The battery bay of a foam survey aircraft needs a firm edge for its hatch, and behind it a deck for the power electronics. x is from the centre plane, y aft from the nose, z up from the underside of the belly pads; mm.

- It lies in the foam with its top at z 119. There the hull's half width is about 62 at y 123, 71 at y 143, 81 at y 190, 91 at y 260 and 96 at y 340.
- Two packs, each 61 wide and 200 long, go down side by side between y 141 and 341. They can then be pushed aft under the deck, to y 422, with their tops at z 114.
- Two keys under the hatch drop into the opening and locate the hatch sideways. Their outer faces lie at x ±83.6, from y 320 to 336.
- With the packs forward, their leads rise at the front within x ±28, behind y 127.
- Deck: a board on four M3 standoffs at 72 x 40, centred on y 371; a regulator of 33 x 55 at x 61; a radio of 28 x 50 at x -60. The deck must end by y 402.
- Load: 0.2 kg of equipment at 2 g, 4 N.
- 1,500 sets a year.

Rim and deck lie at one height, so they are one flat piece, routed from 1.5 mm PC sheet. It needs no mould, and it ties both fuselage halves together across the opening.

The opening widens from 63 mm half width at y 141 to 84 at y 320, and ends at y 343. The packs pass with about 1.5 mm at their front corners and 2 mm behind. A notch, 60 wide, takes the front edge from y 130 to 127 for the leads.

Along the sides the band is about 5 mm wide, but only 3.7 mm at the front corners, near y 141. Its outer edge stays inside the skin everywhere, at least 2 mm from it.

The deck is 178 wide and 59 long, just enough for the 55 mm regulator. Four 3.4 mm holes take the standoffs' screws, whose 2 mm heads lie 1.5 mm over the packs when these are pushed aft. Two windows of 14 x 22 lie between them. Inside corners are rounded, because a router leaves a radius.

The part in OpenSCAD (millimetres):

```openscad
// Hatch rim. The battery hatch's rim, which runs aft into the distribution deck.
//
// z = 0 is the plate's underside, which lies at z 117.5 in the aircraft.

$fn = 96;

SHEET = 1.5;
CLEAR_3 = 3.4;
BAY_HALF = 84;
BRIDGE = [340, 402];
BRIDGE_Y = (BRIDGE[0] + BRIDGE[1]) / 2;
RIM_IN = [[54, 130], [63, 141], [73, 190], [80, 260], [BAY_HALF, 320]];  // half width, y
RIM_OUT = [[57, 123], [68, 143], [78, 190], [86, 260], [89, 320]];
STACK_HOLES = [72, 40];
LEAD_CHANNEL = [60, 127];

function unit(v) = v / norm(v);

// The arc of radius r that rounds corner p between its neighbours a and b.
function corner_arc(a, p, b, r) =
    let (
        u = unit(a - p),
        v = unit(b - p),
        half_angle = acos(u * v) / 2,
        centre = p + unit(u + v) * r / sin(half_angle),
        start = p + u * r / tan(half_angle) - centre,
        from = atan2(start[1], start[0]),
        sweep = (cross(u, v) < 0 ? 1 : -1) * (180 - 2 * half_angle),
        steps = max(2, ceil(abs(sweep) * $fn / 360))
    )
    [for (i = [0:steps]) centre + r * [cos(from + sweep * i / steps), sin(from + sweep * i / steps)]];

// A face through corners [x, y, radius].
module rounded_polygon(points) {
    n = len(points);
    xy = [for (p = points) [p[0], p[1]]];
    polygon([for (i = [0:n - 1])
        each corner_arc(xy[(i + n - 1) % n], xy[i], xy[(i + 1) % n], points[i][2])]);
}

// A face that is symmetric about x = 0, from its corners on the positive side.
module mirrored(half) {
    rounded_polygon(concat(half,
        [for (i = [len(half) - 1:-1:0]) [-half[i][0], half[i][1], half[i][2]]]));
}

// The corners after the first, all with one radius.
function side(points, radius) =
    [for (i = [1:len(points) - 1]) [points[i][0], points[i][1], radius]];

module rim_outline() {
    mirrored(concat(
        [[RIM_OUT[0][0], RIM_OUT[0][1], 6]],
        side(RIM_OUT, 40),
        [[RIM_OUT[len(RIM_OUT) - 1][0], BRIDGE[1], 2]]));
}

module rim_opening() {
    half = LEAD_CHANNEL[0] / 2;
    front = LEAD_CHANNEL[1];
    x = RIM_IN[0][0];
    y = RIM_IN[0][1];
    mirrored(concat(
        [[half, front, 4], [half + 6, y, 4], [x, y, 4]],
        side(RIM_IN, 12),
        [[BAY_HALF, BRIDGE[0] + 3, 3]]));
}

module stack_holes() {
    for (x = [-1, 1], y = [-1, 1])
        translate([x * STACK_HOLES[0] / 2, BRIDGE_Y + y * STACK_HOLES[1] / 2])
            circle(d = CLEAR_3);
}

module rounded_rectangle(size, r) {
    offset(r = r)
        square([size[0] - 2 * r, size[1] - 2 * r], center = true);
}

linear_extrude(height = SHEET)
    difference() {
        rim_outline();
        rim_opening();
        stack_holes();
        for (x = [-18, 18])
            translate([x, BRIDGE_Y])
                rounded_rectangle([14, 22], 3);
    }
```
